Please design the floor tie at the second station of an underwater vehicle's cage. It keeps the two keel tubes at their spacing. From the centreline, at keel height, their axes lie 378.1 mm to each side, and each runs 7° inward going aft. An upright post stands on each keel tube at the same point. Keel tubes and posts are 50 mm stainless 316 tube. The vehicle may slide over the seabed, so nothing may hang lower than the keel tubes' undersides, 25 mm below their axes. When the crane lowers it on its cart, a sloping guide can push one keel tube sideways with 2.2 kN, 90 mm ahead of this tie. Sea water, 2,000 m. We build one vehicle a year, with one of these.

A sideways push of 2.2 kN is small for a tube of this size. With a 2 mm wall, a 50 mm tube has 302 mm² of section and sees 7 MPa along its length. The push lands 90 mm ahead, so it also bends the joint, by up to 2,200 × 90 = 198,000 N mm. If the tie took all of that on its section modulus of 3,480 mm³, it would see another 57 MPa. The total of 64 MPa is under a third of the yield of 316, about 205 MPa, so I take the light wall. The 50 mm diameter keeps its underside level with the keel tubes, so it has no edge to catch.

The material is stainless 316, to weld to its neighbours and live in sea water. It is sawn 738 mm long, 9 mm short of each keel tube's axis, which removes the thin ears that a full notch between equal tubes would leave. Each end gets a through notch turned 7° for the keel tube, and a second one from above for the post.

A closed tube would carry 20.1 × 25 / 2 = 251 MPa at depth, past yield. Two 8 mm holes through both walls therefore flood and drain it.

The part in build123d (millimetres):

```python
"""Cross tube B. The origin is on the port keel tube's axis, not on the centreline; x runs to starboard along the tube, y forward and z up."""

import math
from typing import NamedTuple
from build123d import *

PORT, STARBOARD = -1, 1
SIDES = (PORT, STARBOARD)
X, Y, Z = Vector(1, 0, 0), Vector(0, 1, 0), Vector(0, 0, 1)
TUBE, BRACE, STAY = 50, 40, 25  # tube diameters
WALL = {TUBE: 3, BRACE: 2, STAY: 2}
LIGHT_WALL, POST_WALL, BEARER_WALL = 2, 2.5, 3  # the tubes that a snag hardly loads; the posts, lower rails and side guards; the braces that carry battery, sonar and spheres
TOP_WALL, LIFT_WALL = 6, 8  # the top rails and the rest tube; the beam under the lifting eye
NOSE_WALL, FLOOR_FRONT_WALL = 8, 6  # what meets a snag: the lower nose bar, nose posts and bow sill, and the floor's first cross tube
OUTRIGGER_WALLS = (WALL[TUBE], LIGHT_WALL, WALL[TUBE], LIGHT_WALL)  # the first and third stations lie in the cart's cradles
TOW_BEAM_D, TOW_BEAM_WALL = 70, 10  # the top rails just close its bore
BEND_R = 100
EAR = 9  # a notched end is sawn this far short of the axis of the tube that it meets
OVERHANG = 30  # a capped end runs this far past its last joint
DRAIN, DRAIN_AT = 8, 90  # flood and drain holes through both walls, near the ends of each tube and under each post
LOW_DRAIN_AT, SKID_DRAIN_AT, BEAM_DRAINS = 28, 60, (200, 60)  # close to the foot of a sloping tube; where the lifting beam is least bent
LOW_Z, MID_Z, TOP_Z = 485, 1100, 1480  # lower, guard and top rails
NOSE_Z, NOSE_Y = 655, 605  # lower nose bar, at x = 0
NOSE_TOP_X, NOSE_TOP_Y = 380, 550
STATIONS = (1000, 1780, 2630, 3560)
BOW_X, AUX_X, STERN_X, STERN_Z = 755, 2460, 3920, 560
TOP_JOINT_X, JOINT_DRAIN_AT = 2760, 30  # behind the tow lugs each top rail goes on in light tube, butt-welded
GUARD_Y = 885
TAPER = 7  # the central cage narrows aft by this angle a side
KINK = 50  # a rail bends this far from a post
BOW_POST_Y = 425
BOW_BAR_X, BOW_BAR_Y, BOW_BAR_Z = 555, 303, 1615
STAY_Z, STAY_INSET = (620, 860), 12  # long stays: heights of their ends, and offset at the after post
STERN_STAY_DROP, STERN_STAY_Y = 40, 110
BEARER_Z = 565  # cross bearers of the side bays
FIN_RAIL_X, FIN_POST_Z = (STATIONS[2] + 35, STATIONS[3] - 35), 955
SLEEVE_D = 12
LIFT = Vector(2220, -85, 1642)
DRAWBAR_WALL = 4
LOW = (Align.CENTER, Align.CENTER, Align.MIN)


def sin(angle):
    return math.sin(math.radians(angle))


def cos(angle):
    return math.cos(math.radians(angle))


def tan(angle):
    return math.tan(math.radians(angle))


def polar(r, angle, z=0):
    return Vector(r * cos(angle), r * sin(angle), z)


def at(origin, z=Z, x=None):
    """The place of a piece whose z axis points along z."""
    return Plane(Vector(origin), x_dir=x, z_dir=z).location


class Bore(NamedTuple):
    """One cut of a round tool: a twist drill, a flat-bottomed cutter, a tap or a reamer."""

    at: Vector
    way: Vector
    d: float
    depth: float
    tool: str = "drill"
    blind: bool = False
    pitch: float = 0
    sink: float = 0

    @property
    def core(self):
        return round(self.d - self.pitch + 1e-6, 1)

    @property
    def drilled(self):
        return self.depth + 3 * self.pitch


def cut_holes(bores):
    """Takes the holes out of the piece that is being built."""
    for b in bores:
        with Locations(at(b.at, b.way)):
            Cylinder(b.d / 2, b.depth, align=LOW, mode=Mode.SUBTRACT)
            if b.blind and b.tool == "tap":
                Cylinder(b.core / 2, b.drilled, align=LOW, mode=Mode.SUBTRACT)
            if b.sink:
                Cone(b.sink / 2, b.d / 2, (b.sink - b.d) / 2, align=LOW, mode=Mode.SUBTRACT)


class Tube(NamedTuple):
    """A tube from node to node, with its notches and holes, all in the frame of what it is welded into."""

    nodes: tuple
    d: float
    up: Vector
    cuts: tuple = ()
    short: tuple = (EAR, EAR)
    own_wall: float = 0  # where it is not the usual one
    drains: tuple = (DRAIN_AT, DRAIN_AT)
    drain_way: Vector = Z
    floods: bool = True  # a tube that stays ashore is only vented, from below

    @property
    def wall(self):
        return self.own_wall or WALL.get(self.d, DRAWBAR_WALL)

    @property
    def plane(self):
        along = (self.nodes[1] - self.nodes[0]).normalized()
        return Plane(self.nodes[0], x_dir=along, z_dir=self.up - along * self.up.dot(along))

    @property
    def place(self):
        return self.plane.location

    @property
    def path(self):
        """The centre line's corners in the piece's own frame, from one sawn end to the other."""
        p = [self.plane.to_local_coords(n) for n in self.nodes]
        return [p[0] + X * self.short[0], *p[1:-1], p[-1] + (p[-2] - p[-1]).normalized() * self.short[1]]

    @property
    def bores(self):
        plane, p = self.plane, self.path
        own = [b._replace(at=plane.to_local_coords(b.at), way=plane.to_local_coords(plane.origin + b.way)) for b in self.cuts]
        for end, inner, run in zip((p[0], p[-1]), (p[1], p[-2]), self.drains):
            along = (inner - end).normalized()
            up = (self.drain_way - along * along.dot(self.drain_way)).normalized()
            own.append(Bore(end + along * run - up * (self.d / 2 + 1), up, DRAIN, self.d + 2 if self.floods else self.d / 2))
        return own


NOTCH_REACH = 70


def saddle(node, way, d=TUBE):
    """The notch for a tube that runs on through the node."""
    way = way.normalized()
    return Bore(node - way * NOTCH_REACH, way, d, 2 * NOTCH_REACH, "flat")


def corner(node, way, d=TUBE):
    """The notch for a tube that ends at the node and leaves it along way."""
    way = way.normalized()
    return Bore(node + way * NOTCH_REACH, -way, d, NOTCH_REACH, "flat", True)


def weep(foot, way=Z):
    """Through the tube on which a post stands, so that both run dry."""
    way = way.normalized()
    return Bore(foot - way * (TUBE / 2 + 1), way, DRAIN, TUBE + 2)


def cage(x, side, z):
    """A point in a side of the central cage."""
    return Vector(x, side * (NOSE_TOP_Y - (x - NOSE_TOP_X) * tan(TAPER)), z)


def guard(x, side, z):
    """A point in a side guard, which flares from the nose to the second station."""
    return Vector(x, side * min(GUARD_Y, NOSE_Y + (GUARD_Y - NOSE_Y) * x / (STATIONS[1] - KINK)), z)


def cage_way(side):
    return polar(1, -side * TAPER)


def guard_way(x, side):
    return guard(x + 1, side, 0) - guard(x, side, 0)


def nose(side, z):
    """A point on a raked nose post."""
    foot, head = Vector(0, side * NOSE_Y, NOSE_Z), Vector(NOSE_TOP_X, side * NOSE_TOP_Y, TOP_Z)
    return foot + (head - foot) * ((z - NOSE_Z) / (TOP_Z - NOSE_Z))


def rake(side):
    return nose(side, TOP_Z) - nose(side, NOSE_Z)


def runner(side):
    """The way of a lower rail from the nose down to the floor."""
    return guard(STATIONS[0] - KINK, side, LOW_Z) - nose(side, NOSE_Z)


def on_runner(x, side):
    return nose(side, NOSE_Z) + runner(side) * (x / runner(side).X)


def cross_hole(centre, side):
    return Bore(centre + Y * side * (TUBE / 2 + 1), -Y * side, SLEEVE_D, TUBE + 2)


def lower_rail(side):
    start = nose(side, NOSE_Z)
    nodes = (start, start + runner(side), guard(STATIONS[1] - KINK, side, LOW_Z), guard(STATIONS[3] + KINK, side, LOW_Z), guard(STERN_X, side, STERN_Z), Vector(STERN_X, 0, STERN_Z))
    return Tube(nodes, TUBE, Z, (saddle(start, Y), corner(start, rake(side)), *(weep(guard(x, side, LOW_Z)) for x in STATIONS)), (EAR, 0), POST_WALL)


def guard_rail(side):
    nodes = (nose(side, MID_Z), *(guard(x, side, MID_Z) for x in (STATIONS[0] - KINK, STATIONS[1] - KINK, STERN_X)), Vector(STERN_X, 0, MID_Z))
    return Tube(nodes, TUBE, Z, (saddle(nodes[0], rake(side)), *(cross_hole(guard(x, side, MID_Z), side) for x in FIN_RAIL_X)), (EAR, 0), POST_WALL)


def top_rail(side):
    start = nose(side, TOP_Z)
    return Tube((start, cage(TOP_JOINT_X, side, TOP_Z)), TUBE, Z, (saddle(start, Y), corner(start, -rake(side))), (EAR, 0), TOP_WALL, (DRAIN_AT, JOINT_DRAIN_AT))


def stern_top_rail(side):
    return Tube((cage(TOP_JOINT_X, side, TOP_Z), cage(STATIONS[3], side, TOP_Z)), TUBE, Z, (), (0, -OVERHANG), LIGHT_WALL)


def keel_tube(side):
    return Tube((cage(STATIONS[0], side, LOW_Z), cage(STATIONS[3], side, LOW_Z)), TUBE, Z, tuple(weep(cage(x, side, LOW_Z)) for x in (*STATIONS, AUX_X)), (-OVERHANG, -OVERHANG))


def nose_bar(z):
    weeps = tuple(weep(nose(side, z), rake(side)) for side in SIDES if z == NOSE_Z)
    return Tube((nose(PORT, z), nose(STARBOARD, z)), TUBE, Z, weeps, (-OVERHANG, -OVERHANG), NOSE_WALL if z == NOSE_Z else LIGHT_WALL)


def nose_post(side):
    nodes = (nose(side, NOSE_Z), nose(side, TOP_Z))
    return Tube(nodes, TUBE, Y * side, tuple(saddle(n, Y) for n in nodes), own_wall=NOSE_WALL)


def upright(foot, top_z, way, holes=(), wall=0):
    """A post between two level tubes that both run along way."""
    nodes = (foot, Vector(foot.X, foot.Y, top_z))
    return Tube(nodes, TUBE, way, (*(saddle(n, way) for n in nodes), *holes), own_wall=wall)


def cage_post(x, side):
    return upright(cage(x, side, LOW_Z), TOP_Z, -cage_way(side), wall=POST_WALL)


def guard_post(x, side):
    return upright(guard(x, side, LOW_Z), MID_Z, -guard_way(x, side), wall=POST_WALL)


def fin_post(x, side):
    return upright(guard(x, side, LOW_Z), MID_Z, -X, [cross_hole(guard(x, side, FIN_POST_Z), side)], POST_WALL)


def bow_post(side):
    return upright(Vector(BOW_X, side * BOW_POST_Y, on_runner(BOW_X, side).Z), TOP_Z, Y * side, wall=POST_WALL)


def cage_cross(x, z, wall=LIGHT_WALL):
    """Across the cage; the floor's tube is the top's, turned over."""
    posts = Z if z == LOW_Z else -Z
    nodes = [cage(x, side, z) for side in SIDES]
    cuts = [saddle(n, cage_way(side)) for n, side in zip(nodes, SIDES)] + [corner(n, posts) for n in nodes if x != BOW_X]
    return Tube(tuple(nodes if z == LOW_Z else nodes[::-1]), TUBE, posts, tuple(cuts), own_wall=wall)


def bow_sill():
    cuts = [saddle(on_runner(BOW_X, side), runner(side)) for side in SIDES] + [weep(bow_post(side).nodes[0]) for side in SIDES]
    return Tube(tuple(on_runner(BOW_X, side) for side in SIDES), TUBE, Z, tuple(cuts), own_wall=NOSE_WALL)


SKID = (Vector(0, 0, NOSE_Z), Vector(BOW_X, 0, on_runner(BOW_X, PORT).Z), Vector(STATIONS[0], 0, LOW_Z))


def skid(fore, aft):  # a third runner, down the middle: it shares a snag between nose bar, sill and floor
    return Tube((fore, aft), TUBE, Z, (saddle(fore, Y), saddle(aft, Y)), drains=(SKID_DRAIN_AT, SKID_DRAIN_AT))


def lifting_beam():  # carries the lifting eye, and keeps the tow beam from twisting
    fore, aft = (Vector(x, LIFT.Y, TOP_Z) for x in (STATIONS[1], AUX_X))
    return Tube((fore, aft), TUBE, Z, (saddle(fore, Y, TOW_BEAM_D), saddle(aft, Y)), (TUBE / 2 + 1, EAR), LIFT_WALL, BEAM_DRAINS)


def outrigger(x, side):
    inner, outer = cage(x, side, LOW_Z), guard(x, side, LOW_Z)
    return Tube((inner, outer), TUBE, Z, (saddle(inner, cage_way(side)), corner(inner, Z), saddle(outer, guard_way(x, side)), corner(outer, Z)), own_wall=OUTRIGGER_WALLS[STATIONS.index(x)])


def diagonal(x, side):
    upper, lower = cage(x, side, TOP_Z), guard(x, side, MID_Z)
    return Tube((upper, lower), BRACE, Z, (saddle(upper, cage_way(side)), corner(upper, -Z), saddle(lower, X)), drains=(DRAIN_AT, LOW_DRAIN_AT))


def between_posts(a, b):
    return Tube((a, b), BRACE, Z, (saddle(a, Z), saddle(b, Z)), own_wall=BEARER_WALL)


def cross_bearer(x, side):
    return between_posts(cage(x, side, BEARER_Z), guard(x, side, BEARER_Z))


def sphere_rail(side):
    return between_posts(cage(STATIONS[2], side, MID_Z), cage(STATIONS[3], side, MID_Z))


def long_stay(side):
    front, post = Vector(BOW_X, side * BOW_POST_Y, STAY_Z[0]), cage(AUX_X, side, STAY_Z[1])
    return Tube((front, post - Y * side * STAY_INSET), STAY, Z, (saddle(front, Z), saddle(post, Z)), drains=(LOW_DRAIN_AT, DRAIN_AT))


def stern_stay(side):
    upper, lower = cage(STATIONS[3], side, TOP_Z - STERN_STAY_DROP), Vector(STERN_X, side * STERN_STAY_Y, MID_Z)
    return Tube((upper, lower), BRACE, Z, (saddle(upper, Z), saddle(lower, Y)), drains=(DRAIN_AT, LOW_DRAIN_AT))


def bow_leg(side):
    foot, head = Vector(BOW_X, side * BOW_POST_Y, TOP_Z), Vector(BOW_BAR_X, side * BOW_BAR_Y, BOW_BAR_Z)
    return Tube((foot, head), BRACE, Y * side, (saddle(foot, Y), saddle(head, Y, BRACE)), drains=(LOW_DRAIN_AT, DRAIN_AT), drain_way=Y)


def bow_bar():
    return Tube(tuple(bow_leg(side).nodes[1] for side in SIDES), BRACE, Z, (), (-OVERHANG, -OVERHANG))


TUBES = {
    **{f"{hand} lower rail": [lower_rail(side)] for hand, side in (("Port", PORT), ("Starboard", STARBOARD))},
    **{f"{hand} guard rail": [guard_rail(side)] for hand, side in (("Port", PORT), ("Starboard", STARBOARD))},
    **{f"{hand} top rail": [top_rail(side)] for hand, side in (("Port", PORT), ("Starboard", STARBOARD))},
    **{f"{hand} long stay": [long_stay(side)] for hand, side in (("Port", PORT), ("Starboard", STARBOARD))},
    **{f"{hand} stern stay": [stern_stay(side)] for hand, side in (("Port", PORT), ("Starboard", STARBOARD))},
    **{f"{hand} outrigger {k}": [outrigger(x, side)] for hand, side in (("Port", PORT), ("Starboard", STARBOARD)) for k, x in zip("ABCD", STATIONS)},
    **{f"{hand} diagonal {k}": [diagonal(x, side)] for hand, side in (("Port", PORT), ("Starboard", STARBOARD)) for k, x in zip("BC", STATIONS[1:])},
    "Cross tube A": [cage_cross(STATIONS[0], LOW_Z, FLOOR_FRONT_WALL)],
    "Cross tube B": [cage_cross(STATIONS[1], LOW_Z)],
    **{f"Cross tube {k}": [cage_cross(x, z) for z in (LOW_Z, TOP_Z)] for k, x in zip("CD", STATIONS[2:])},
    "Roof tube": [cage_cross(STATIONS[0], TOP_Z)],
    "Tow beam": [cage_cross(STATIONS[1], TOP_Z, TOW_BEAM_WALL)._replace(d=TOW_BEAM_D)],  # carries the shear bolt's lugs
    **{f"Cross bearer {k}": [cross_bearer(x, side) for side in SIDES] for k, x in zip("BC", STATIONS[1:])},
    "Keel tube": [keel_tube(side) for side in SIDES],
    "Cage post": [cage_post(x, side) for side in SIDES for x in (*STATIONS, AUX_X)],
    "Guard post": [guard_post(x, side) for side in SIDES for x in STATIONS[:2]],
    "Fin post": [fin_post(x, side) for side in SIDES for x in STATIONS[2:]],
    "Rest tube": [cage_cross(AUX_X, TOP_Z, TOP_WALL)],
    "Lifting beam": [lifting_beam()],
    "Sphere rail": [sphere_rail(side) for side in SIDES],
    "Bow sill": [bow_sill()],
    "Bow lintel": [cage_cross(BOW_X, TOP_Z)],
    "Bow post": [bow_post(side) for side in SIDES],
    "Bow leg": [bow_leg(side) for side in SIDES],
    "Bow bar": [bow_bar()],
    "Lower nose bar": [nose_bar(NOSE_Z)],
    "Upper nose bar": [nose_bar(TOP_Z)],
    "Nose post": [nose_post(side) for side in SIDES],
    "Stern top rail": [stern_top_rail(side) for side in SIDES],
    "Nose skid": [skid(*SKID[:2])],
    "Floor skid": [skid(*SKID[1:])],
}
tube = TUBES["Cross tube B"][0]

path = tube.path
with BuildPart() as piece:
    with BuildSketch(Plane.YZ.offset(path[0].X)):
        Circle(tube.d / 2)
        Circle(tube.d / 2 - tube.wall, mode=Mode.SUBTRACT)
    if len(path) == 2:
        extrude(amount=path[1].X - path[0].X)
    else:
        with BuildLine():
            FilletPolyline(*path, radius=BEND_R)
        sweep()
    cut_holes(tube.bores)

result = piece.part
```
